Students will use the robot's air gripper to pick blocks 40 to 46 mm wide and up to 0.15 kg. Design one gripping finger. Each robot has two alike, so 600 a year.

Measure down from the gripper body's underside and sideways from its middle. A jaw's inner face is 34 mm from the middle when open and moves 8 mm inward. The jaw is 34 mm wide and ends 17 mm down. Two M4 screws come through it from outside, 9 mm down and 9.5 mm to each side of the jaw's centre line, and stand 7 mm out of its inner face. The blocks sit in trays, so the finger must reach at least 30 mm below the jaw. Each jaw pushes with 14 N at 5 bar.

Blocks with flat sides need only a flat finger, so this is a plain plate, 32 × 49 × 8 mm, milled from 6061-T6.

The thickness does two jobs. The fingers' faces stand 34 - 8 = 26 mm from the middle, so the gap is 52 mm open and 36 mm closed, which takes the 40 to 46 mm blocks with room on both sides. It also holds the 7 mm of screw thread and leaves the tips 1 mm behind the gripping face.

The finger starts 2 mm below the gripper body, overlaps the jaw by 15 mm and reaches 34 mm below it. Two screws side by side keep it from turning.

Strength is no concern: 14 N at the tip, 42 mm below the screws, gives 14 × 42 / (32 × 8² / 6) = 1.7 MPa. The four corners of its outline have a 1 mm radius.

CAD program (build123d, mm):

```python
"""Finger, on the -y side with the jaws open. z = 0 lies 57 mm above the gripper body's underside, y = 0 in the gripper's middle."""

import math
from typing import NamedTuple
from build123d import *

LEAD_IN = 0.5
COUPLING_T = 11
TOOL_PLATE_T = 14
JAW = (34, 7, 45)
JAW_OUT = 41
FINGER, FINGER_TOP = (32, 8, 49), 34
PITCH = {3: 0.5, 4: 0.7, 5: 0.8, 6: 1, 8: 1.25, 10: 1.5}
WAYS = {"+X": (1, 0, 0), "-X": (-1, 0, 0), "+Y": (0, 1, 0), "-Y": (0, -1, 0), "+Z": (0, 0, 1), "-Z": (0, 0, -1)}


def plane(axis, level):
    """The sketch plane across an axis: its coordinates are (y, z), (x, z) or (x, y)."""
    return {"X": Plane.YZ.offset(level), "Y": Plane.XZ.offset(-level), "Z": Plane.XY.offset(level)}[axis]


def point(axis, level, at):
    return plane(axis, level).from_local_coords(at)


def facing(side, at, toward=None):
    """A place whose z looks toward that side."""
    return Plane(at, x_dir=WAYS[toward or ("+Y" if side[1] == "X" else "+X")], z_dir=WAYS[side]).location


def rounded(*points):
    """A polygon of (u, v) or (u, v, corner radius)."""
    with BuildSketch() as outline:
        Polygon(*[p[:2] for p in points], align=None)
        for p in points:
            if len(p) > 2:
                fillet(outline.vertices().sort_by_distance((*p[:2], 0))[0], p[2])
    return outline.sketch


def oblong(u0, u1, v0, v1, radius=0):
    return rounded(*[(u, v, radius) if radius else (u, v) for u, v in ((u0, v0), (u1, v0), (u1, v1), (u0, v1))])


def pad(outline, axis, start, end, taper=0, mode=Mode.ADD):
    """Extrudes an outline along an axis of the part in hand; with a taper it narrows from the start."""
    way = Vector(WAYS["+" + axis]) * (1 if end > start else -1)
    faces = [face if face.normal_at().dot(way) > 0 else -face for face in (plane(axis, start) * outline).faces()]
    return extrude(faces, abs(end - start), taper=taper, mode=mode)


def turned(profile, axis=Axis.Z, mode=Mode.ADD):
    """Revolves a profile of (r, z)."""
    return revolve((Plane.XZ * rounded(*profile)).faces(), axis, mode=mode)


class Holes(NamedTuple):
    """Like holes that are cut from one side, their mouths at a level. kind: drill, tap, ream, pocket (flat floor) or seat (bored H7, with a lead-in)."""
    side: str
    level: float
    points: list
    d: float
    depth: float
    kind: str = "drill"
    fine: float = 0

    def pitch(self):
        return self.fine or PITCH[self.d]

    def places(self, lift=0):
        return [facing(self.side, point(self.side[1], self.level, at)) * Pos(0, 0, lift) for at in self.points]

    def drilled(self):
        """Diameter and full depth of the drill."""
        if self.kind == "tap":
            return round(round((self.d - self.pitch()) * 10 + 0.01) / 10, 1), self.depth + 2.5 * self.pitch()
        return (round(self.d - 0.2, 1), self.depth + 1) if self.kind == "ream" else (self.d, self.depth)

    def profile(self):
        r, (drill, deep) = self.d / 2, self.drilled()
        mouth = [(0, 0), (r + LEAD_IN, 0), (r, -LEAD_IN)] if self.kind == "seat" else [(0, 0), (r, 0)]
        pilot = [(drill / 2, -self.depth), (drill / 2, -deep)] if drill < self.d else []
        tip = 0 if self.kind in ("pocket", "seat") else drill / 2 / math.tan(math.radians(70))
        return [*mouth, (r, -self.depth), *pilot, (0, -deep - tip)]


class Pocket(NamedTuple):
    """An outline that is milled from one side, from a level down."""
    side: str
    level: float
    outline: object
    depth: float


def cut(features):
    """Takes holes and pockets out of the part in hand."""
    for feature in features.values():
        if isinstance(feature, Pocket):
            floor = feature.level - feature.depth * sum(WAYS[feature.side])
            pad(feature.outline, feature.side[1], feature.level, floor, mode=Mode.SUBTRACT)
        else:
            with BuildPart() as tool:
                turned(feature.profile())
            add([place * tool.part for place in feature.places()], mode=Mode.SUBTRACT)


GRIPPER_TOP = -COUPLING_T - TOOL_PLATE_T
JAW_SCREWS = [(-9.5, -66), (9.5, -66)]
FINGER_IN = JAW_OUT - JAW[1] - FINGER[1]
FINGER_CUTS = {"screws": Holes("-Y", JAW[1] - JAW_OUT, JAW_SCREWS, 4, FINGER[1] + 1.5, "tap")}


def finger_outline():
    return oblong(-FINGER[0] / 2, FINGER[0] / 2, GRIPPER_TOP - FINGER_TOP - FINGER[2], GRIPPER_TOP - FINGER_TOP, 1)


with BuildPart() as finger:
    pad(finger_outline(), "Y", -FINGER_IN - FINGER[1], -FINGER_IN)
    cut(FINGER_CUTS)

result = finger.part
```
